A lid on a medical device covers two emergency cranks. Through this pane, staff check that they are in place without opening it.

Its seat in the lid, measured from the seat's centre:
- An ellipse of 110 mm front to rear by 200 mm across
- Cut off straight 40 mm ahead of the centre, with corners of 14 mm radius
- Cut into from behind by an elliptical island, 40 by 72 mm, centred 57 mm behind
- A ledge 4 mm wide all round, 11 mm below the lid's top

It must:
- stay below the lid's top
- bear a finger pressing with 50 N
- darken the inside slightly, yet show the cranks' colours
- be made 150 times a year

The seat gives the outline, so the choices left are play, thickness and stock. I take 0.3 mm off all round. That clears the lid's coated edge and leaves a thin line for glue, while nearly all of the ledge still supports the pane.

Three millimetres is enough. The widest free span is about 80 mm; 50 N at its middle makes 1,000 Nmm, and a strip 80 mm wide resists with 120 mm³, so the stress is about 8 MPa. Acrylic breaks near 70 MPa. The face then lies 8 mm below the lid's top, out of the way of scratches.

Tinted acrylic sheet darkens the inside and still shows colours. A laser cuts the curved outline in one pass and leaves a clean edge, with no tool to pay for. The pane stays flat, so it needs no forming.

CAD program (FreeCAD, mm):

```python
"""Hatch window. Origin on its underside, 83 mm ahead of the seat's centre; x points to the rear."""

import math

import FreeCAD as App
import Part
from FreeCAD import Vector

BOX_SEAM = 76
HATCH_X = 159
HATCH_A = 72
HATCH_B = 117
HATCH_RIM = 17
WINDOW_FRONT = 119
WINDOW_T = 3
BUTTON_X = 216
BUTTON_R = 20
UP = Vector(0, 0, 1)


def upright_ellipse(x, a, b):
    """Ellipse centred at x with its long half-axis b along y; its parameter starts at +y."""
    return Part.Ellipse(Vector(x, b, 0), Vector(x - a, 0, 0), Vector(x, 0, 0))


def window_plan(inset):
    x = HATCH_X - BOX_SEAM
    a = HATCH_A - HATCH_RIM - inset
    b = HATCH_B - HATCH_RIM - inset
    front = WINDOW_FRONT - BOX_SEAM + inset
    r = 14 - inset

    # Find where the corner arc, tangent to the front edge, touches the ellipse
    low, high = 0.0, math.pi / 2
    for _ in range(60):
        u = (low + high) / 2
        normal = Vector(-b * math.sin(u), a * math.cos(u), 0).normalize()
        touch = Vector(x - a * math.sin(u), b * math.cos(u), 0)
        centre = touch - normal * r
        if centre.x > front + r:
            low = u
        else:
            high = u

    middle = centre + (normal + Vector(-1, 0, 0)).normalize() * r
    corner = Vector(front, centre.y, 0)

    def other_side(p):
        return Vector(p.x, -p.y, 0)

    rim = upright_ellipse(x, a, b)
    outline = Part.Wire([
        rim.toShape(0, u),
        Part.Arc(touch, middle, corner).toShape(),
        Part.LineSegment(corner, other_side(corner)).toShape(),
        Part.Arc(other_side(corner), other_side(middle), other_side(touch)).toShape(),
        rim.toShape(math.pi - u, 2 * math.pi),
    ])
    button = upright_ellipse(BUTTON_X - BOX_SEAM, BUTTON_R + inset, 1.8 * BUTTON_R + inset)
    plan = Part.Face(outline).cut(Part.Face(Part.Wire(button.toShape())))
    return plan.Faces[0]


window = window_plan(0.3).extrude(UP * WINDOW_T)

result = window
Part.show(result)
```
